One four-way thumb pad is needed for a drone controller, to trim the flight and step through menus. All sizes are in mm from the pad's centre, x right, with the case's face at about z 0.
- It works four switches at (±9.5, 0) and (0, ±4.5). Button tops are at z −5.0, travel is 0.25 and force 1.6 N. The buttons are slender and must not be dragged sideways.
- The opening is a cross: 28.6 wide and 6.6 high, with a middle part 12.4 high. Its sides are straight up to z −0.75 and flare above.
- The face's underside lies between z −1.5 and −2.0.
- Two meltable pegs, 1.5 across, stand at (16, −5.6) and (−16, 5.6), with shoulders at z −2.65.
- A thumb must feel which way it presses.
- 60,000 a year.

Four separate keys would need four sets of springs in a space 12 mm high. One ABS moulding with four fields on a common web does the job.

Each field has a short stem, 1.9 mm across, that ends 0.1 mm over its button. Pressing one field rocks the pad on the two switches beside it, so the stems move almost straight down and don't drag the buttons. On the long axis the lever is 9.5 mm, and 0.35 mm of motion is only about 2°. On the short axis it is 4.5 mm: once the pad has sunk 0.1 mm onto the buttons, the 0.25 mm of travel turns it 3.2°.

The pad hangs on two thin arms, one on each side, 1.2 mm wide and 1 mm thick. Each runs about 18 mm round the pad to its peg, long enough to give while it rocks. They lie at least 0.6 mm under the face, so they can also lift.

Grooves of 1.1 mm part the fields for the thumb, and arrows are sunk 0.15 mm. Pockets from below thin the fields. The pad has 0.35 mm to the opening all round. The upper and lower fields need it: at 3.2° the pad's edge, about 4.5 mm above the stems' tips, moves 0.25 mm sideways. A gap of 0.2 mm would be 0.24 mm with the draft of the pad's sides. The pad would rub at the end of its travel, and any error in its place would make the stems drag the buttons. The gap of 0.35 mm is 0.39 mm with the draft, which leaves 0.14 mm for such errors.

The model, in CadQuery:

```python
"""Direction pad. Four fields on one web, hung on two spring arms. Each field has a short stem over a tall switch, and rocks on the two switches beside it."""

import math
import cadquery as cq

DRAFT = 0.7
PEG_HOLE = 1.7
SWITCH_GAP = 0.1
CASE_SEAM = -14
KEY_TOP = 0.9
KEY_ARM_Z = -2.4
KEY_ARM_WIDTH = 1.2
PAD_PEG = (16, -5.6)
PAD_GAP = 1.1
PAD_WEB = 1.25
PAD_ARROWS = (9.2, 3.5)
PAD = [(4, -6, 0.6), (6.1, -3.1, 0.5), (12.6, -3.1, 0.6), (14.1, -1.6, 0.6), (14.1, 1.6, 0.6), (12.6, 3.1, 0.6), (6.1, 3.1, 0.5), (4, 6, 0.6)]
PAD_INSET = 0.15  # PAD lies 0.2 inside the opening; the pad's sides keep 0.35, so that it rocks without rubbing
PAD_SWITCHES = ((9.5, 0), (-9.5, 0), (0, 4.5), (0, -4.5))
PAD_ARM, PAD_ARM_T = ((0, -5.7), (0, -7.5), (12, -7.5), PAD_PEG), 1
PAD_SWITCH_SIZE = (4.5, 3.5, 9)  # width, height of the body and over the button


def mirrored(half):
    """The corners (x, y, radius) of a whole outline, from those with x >= 0 in anticlockwise order."""
    return [*half, *((-x, y, r) for x, y, r in reversed(half) if x)]


def oblong(x0, x1, y0, y1):
    return [(x0, y0, 0), (x1, y0, 0), (x1, y1, 0), (x0, y1, 0)]


def outline(corners, z=0.0, inset=0.0):
    """A wire at height z through anticlockwise corners (x, y, radius), moved in by inset."""
    points, ends = [cq.Vector(x, y, 0) for x, y, _ in corners], []
    for k, point in enumerate(points):
        come = (point - points[k - 1]).normalized()
        go = (points[(k + 1) % len(points)] - point).normalized()
        turn = math.atan2(come.cross(go).z, come.dot(go))
        corner = point + cq.Vector(0, 0, 1).cross(come + go) * (inset / (1 + come.dot(go)))
        radius = corners[k][2] and max(corners[k][2] - math.copysign(1, turn) * inset, 0.2)
        run = radius * math.tan(abs(turn) / 2)
        ends.append((corner - come * run, corner + go * run, radius))
    wire = cq.Workplane("XY", origin=(0, 0, z)).moveTo(ends[0][1].x, ends[0][1].y)
    for start, end, radius in ends[1:] + ends[:1]:
        wire = wire.lineTo(start.x, start.y)
        if radius:
            wire = wire.tangentArcPoint((end.x, end.y), relative=False)
    return wire.close().val()


def lean(height, angle=DRAFT):
    return abs(height) * math.tan(math.radians(angle))


def drafted(corners, wide, narrow, inset=0.0):
    """A solid that has the outline at height wide and tapers toward height narrow."""
    wires = [outline(corners, wide, inset), outline(corners, narrow, inset + lean(wide - narrow))]
    return cq.Workplane(obj=cq.Solid.makeLoft(wires, True))


def post(x, y, d, wide, narrow):
    """A round boss, d across at height wide, that tapers down to height narrow."""
    height = wide - narrow
    return cq.Workplane(obj=cq.Solid.makeCone(d / 2, d / 2 - lean(height), height, cq.Vector(x, y, wide), cq.Vector(0, 0, -1)))


PAD_ARM_Z = KEY_ARM_Z - PAD_WEB + PAD_ARM_T  # the pad's arms lie 0.6 to 1.1 under the case's face, and have room to rock


def spring_arm(path, thickness, top=KEY_ARM_Z):
    """A flat arm along a path from a key to the ring that is staked on a peg."""
    ring = (*path[-1], top)
    arm = cq.Workplane("XY", origin=ring).circle(PEG_HOLE / 2 + 1).extrude(-thickness)
    for (x0, y0), (x1, y1) in zip(path, path[1:]):
        length, angle = math.hypot(x1 - x0, y1 - y0), math.degrees(math.atan2(y1 - y0, x1 - x0))
        arm = arm.union(
            cq.Workplane("XY", origin=((x0 + x1) / 2, (y0 + y1) / 2, top))
            .slot2D(length + KEY_ARM_WIDTH, KEY_ARM_WIDTH, angle)
            .extrude(-thickness)
        )
    return arm.cut(cq.Workplane("XY", origin=ring).circle(PEG_HOLE / 2).extrude(-thickness))


def pad_gaps(width, bottom):
    """The cross between the pad's four fields."""
    crossing = math.degrees(math.atan2(PAD[6][1], PAD[6][0]))
    gap = drafted(oblong(-9, 9, -width / 2, width / 2), KEY_TOP, bottom)
    return [gap.rotate((0, 0, 0), (0, 0, 1), angle) for angle in (crossing, -crossing)]


def pad_pockets():
    foot = KEY_ARM_Z - PAD_WEB
    ribs = [drafted(oblong(x - 1, x + 1, -8, 8), KEY_TOP, foot - 1) for x, y in PAD_SWITCHES if y >= 0]
    pockets = drafted(mirrored(PAD), foot, KEY_TOP - 1.5, inset=PAD_INSET + 1.2)
    for wall in pad_gaps(PAD_GAP + 2.6, foot - 1) + ribs:
        pockets = pockets.cut(wall)
    return pockets


foot = KEY_ARM_Z - PAD_WEB
pad = drafted(mirrored(PAD), foot, KEY_TOP - 0.2, inset=PAD_INSET)
for turn in (0, 180):
    pad = pad.union(spring_arm(PAD_ARM, PAD_ARM_T, PAD_ARM_Z).rotate((0, 0, 0), (0, 0, 1), turn))
for gap in pad_gaps(PAD_GAP, KEY_ARM_Z):
    pad = pad.cut(gap)
pad = pad.cut(pad_pockets())
for x, y in PAD_SWITCHES:  # stems
    pad = pad.union(post(x, y, 1.9, foot, CASE_SEAM + PAD_SWITCH_SIZE[2] + SWITCH_GAP))
for reach, first in zip(PAD_ARROWS, (0, 90)):  # arrows
    pad = pad.cut(
        cq.Workplane("XY", origin=(0, 0, KEY_TOP - 0.2))
        .polarArray(reach, first, 360, 2)
        .polygon(3, 2 * 1.7)
        .extrude(-0.15)
    )

result = pad
```
